Before a gripper lets down onto a stack, a photoelectric sensor looks for the door. It needs a bracket under one of the frame's beams.

The beam is 60 mm wide and has a slot along the middle of its underside, with an M8 slot nut in it. The sensor is a threaded M12 barrel that looks straight down and is held by two thin nuts, 18 mm across flats. Its upper end must pass beside the beam. The door lies about 220 mm below, and the sensor sees 300 mm far.

The sensor weighs 25 g, and the arm's jolts are all that loads it. The fitter wants to shift it along the beam and turn it aside. 300 a year; it gets no paint.

The beam's edge is 30 mm from its slot, and a nut of 18 mm across flats reaches 10.4 mm from its centre. With the sensor's hole 50 mm from the screw, the upper nut still clears the beam by almost 10 mm.

A flat strip does the job, since the beam's underside is level and the sensor looks straight down. It is 3 mm S235, 30 mm wide, with round ends centred on the two holes, so no corner sticks out when it is turned aside.

One 9 mm hole takes the M8 screw. A single screw lets the bracket slide and turn, and its clamping easily holds a 25 g sensor. The other hole is 12.5 mm, so the M12 barrel drops through and is set in height by its nuts. It leaves almost 9 mm of metal all round.

The strip is laser-cut, tumbled and zinc plated against rust.

The part in build123d (millimetres):

```python
"""Sensor bracket."""

from build123d import *

CLEAR = {3: 3.4, 4: 4.5, 5: 5.5, 6: 6.6, 8: 9, 10: 11, 12: 13.5, 16: 17.5, 20: 22}
PLATE_SHEET = 3
SENSOR_OUT, SENSOR_D = 50, 12

with BuildPart() as bracket:
    with BuildSketch():
        SlotCenterPoint((0, SENSOR_OUT / 2), (0, 0), 30)
        Circle(CLEAR[8] / 2, mode=Mode.SUBTRACT)
        with Locations((0, SENSOR_OUT)):
            Circle(SENSOR_D / 2 + 0.25, mode=Mode.SUBTRACT)
    extrude(amount=PLATE_SHEET)

result = bracket.part
```
